- Lower half of a folding two-blade propeller's hub. It takes the motor's drive and carries both blade hinges.
- Datum: the motor's top face and shaft axis.
- Motor: 4 mm shaft, ending 2.2 mm above the face; two 2.6 mm holes at x ±6 for 2.5 mm drive pins, which stay in this part.
- Blades: hinge axes at x ±16; eyes 10 mm across, 4.4 mm bore, 3.6 mm thick. With washers, of which one of 0.25 mm lies under the eye, each stack is 4.6 mm high.
- Upper plate: rests on this part through a 9 mm central boss, 4.6 mm long, and is held by an M2.5 screw at each hinge. One more M2.5 screw, through the boss into the shaft's end, clamps both to the motor.
- Loads at 7,000 rpm: 165 N outward from each blade, 9.5 N lift, 0.18 N·m peak.
- Salt spray. Annual need: 600.

Each blade pulls sideways on its hinge with 165 N, so the hinge posts are milled in one piece with the bar, from 6061-T6, and anodised against salt.

The posts are 4.2 mm across and 4.6 mm high, with an M2.5 thread through them. The blade's middle is 2.05 mm above the bar. Taken as a free-standing post, the root sees 165 × 2.05 / 6.4 mm³ = 53 MPa, far below the alloy's yield, and the upper plate helps.

The bar is 42 x 10 x 2.5 mm with round ends. At the shaft hole 6 x 2.5 = 15 mm² is left, which gives 11 MPa in tension. Without help from the upper plate, bending by 165 N × 3.3 mm would add 87 MPa, still well below yield.

The drive pins are pressed into 2.48 mm holes. At 12 mm apart they carry 0.18 / 0.012 = 15 N each. The 4 mm centre hole sits on the shaft.

The model, in FreeCAD:

```python
"""Hub."""

import FreeCAD as App
import Part
from FreeCAD import Vector

SHAFT_D = 4
HUB_L = 42
HUB_W = 10
HUB_T = 2.5
HUB_GAP = 4.6
PIVOT_X, PIVOT_D = 16, 4.2
DOWEL_HOLE = 2.48
DRIVE_PINS = [(6, 0), (-6, 0)]


def hub_outline():
    r = HUB_W / 2
    x = HUB_L / 2 - r
    bar = Part.Wire([
        Part.LineSegment(Vector(-x, -r, 0), Vector(x, -r, 0)).toShape(),
        Part.Arc(Vector(x, -r, 0), Vector(x + r, 0, 0), Vector(x, r, 0)).toShape(),
        Part.LineSegment(Vector(x, r, 0), Vector(-x, r, 0)).toShape(),
        Part.Arc(Vector(-x, r, 0), Vector(-x - r, 0, 0), Vector(-x, -r, 0)).toShape(),
    ])
    return Part.Face(bar)


top = HUB_T + HUB_GAP
pivots = [Vector(PIVOT_X, 0, 0), Vector(-PIVOT_X, 0, 0)]

hub = hub_outline().extrude(Vector(0, 0, HUB_T))
posts = [Part.makeCylinder(PIVOT_D / 2, top, p) for p in pivots]  # the blades turn on these posts
hub = hub.multiFuse(posts).removeSplitter()
hub = hub.makeChamfer(0.2, [e for e in hub.Edges if e.CenterOfMass.z > top - 0.01])

holes = [Part.makeCylinder(2.5 / 2, top, p) for p in pivots]
holes += [Part.makeCylinder(DOWEL_HOLE / 2, HUB_T, Vector(x, y, 0)) for x, y in DRIVE_PINS]
holes.append(Part.makeCylinder(SHAFT_D / 2, HUB_T))
hub = hub.cut(holes)

result = hub
Part.show(result)
```
